A worm shaft runs in a ball bearing at each side of its gearbox. Each bearing needs something to keep it in its seat and the grease inside.

- The seat is a 47 mm bore, and the bearing's outer ring lies 8 mm inside the box's face.
- The inner ring turns with the shaft and is 28.6 mm in diameter. Only the outer ring may be touched.
- The shaft is 20 mm in diameter until 6 mm outside the face, and 15 mm beyond.
- The worm pushes the bearing outward with 3.1 kN at most.
- The bearing may shift by 0.15 mm at most.
- The face has three M4 threads, 12 mm deep, on a 58 mm circle.
- Room on the face is 69 mm in diameter. A sprocket's hub turns 11 mm outside it.
- 600 are needed a year.

The cap must reach 8 mm into the bore and press on the outer ring alone. I turn it from C45 as a flange with a hollow spigot.

The spigot is 7.9 mm long, so the flange seats on the box and leaves the bearing 0.1 mm of play. At 46.9 mm in diameter it slips into the 47 mm seat. It is bored out to 40 mm, well clear of the turning inner ring.

The shaft passes through a 20.4 mm hole. The gap of 0.2 mm all round holds grease back without a rubbing seal.

The flange is 68 mm in diameter and 6 mm thick. With 4 mm screw heads on it, the stack is 10 mm high and stays inside the 11 mm in front of the hub. Three M4 screws share the thrust: 3,100 / 3 / 8.78 mm² = 118 MPa.

CAD program (build123d, mm):

```python
"""Bearing cap."""

import math
from build123d import *

UP = (0, 0, 1)
LOW = (Align.CENTER, Align.CENTER, Align.MIN)
CUT = Mode.SUBTRACT
CLEAR = {3: 3.4, 4: 4.5, 5: 5.5, 6: 6.6, 8: 9, 10: 11, 12: 13.5, 16: 17.5, 24: 26, 30: 32}
HEAD = {2.5: 4.5, 3: 5.5, 4: 7, 5: 8.5, 6: 10, 8: 13, 10: 16, 12: 18, 16: 24, 24: 36}


def polar(radius, degrees):
    return radius * math.cos(math.radians(degrees)), radius * math.sin(math.radians(degrees))


def bolt_circle(d, count, start=0):
    return [polar(d / 2, start + k * 360 / count) for k in range(count)]


CAP_D, CAP_T, CAP_CIRCLE = 68, 6, 58


def on(points, out, across=None):
    """Places at the points, with z along out and x along across."""
    return [Location(Plane(origin=p, z_dir=out, x_dir=across)) for p in points]


def rods(points, way, d, length, mode=Mode.ADD):
    with Locations(*on(points, way)):
        Cylinder(d / 2, length, align=LOW, mode=mode)


def disc(d, z0, z1, mode=Mode.ADD):
    rods([(0, 0, z0)], UP, d, z1 - z0, mode)


def drilled(points, way, d, depth):
    rods(points, way, d, depth, CUT)


def cleared(points, way, m, depth, sunk=0):
    """Clearance holes for screws of size m, counterbored by sunk."""
    drilled(points, way, CLEAR[m], depth)
    if sunk:
        drilled(points, way, HEAD[m] + (2 if m > 6 else 1), sunk)


with BuildPart() as cap:
    disc(CAP_D, 0, CAP_T)
    disc(46.9, -7.9, 0)
    disc(40, -8, 0, CUT)
    disc(20.4, 0, CAP_T, CUT)
    cleared([(x, y, 0) for x, y in bolt_circle(CAP_CIRCLE, 3)], UP, 4, CAP_T)

result = cap.part
```
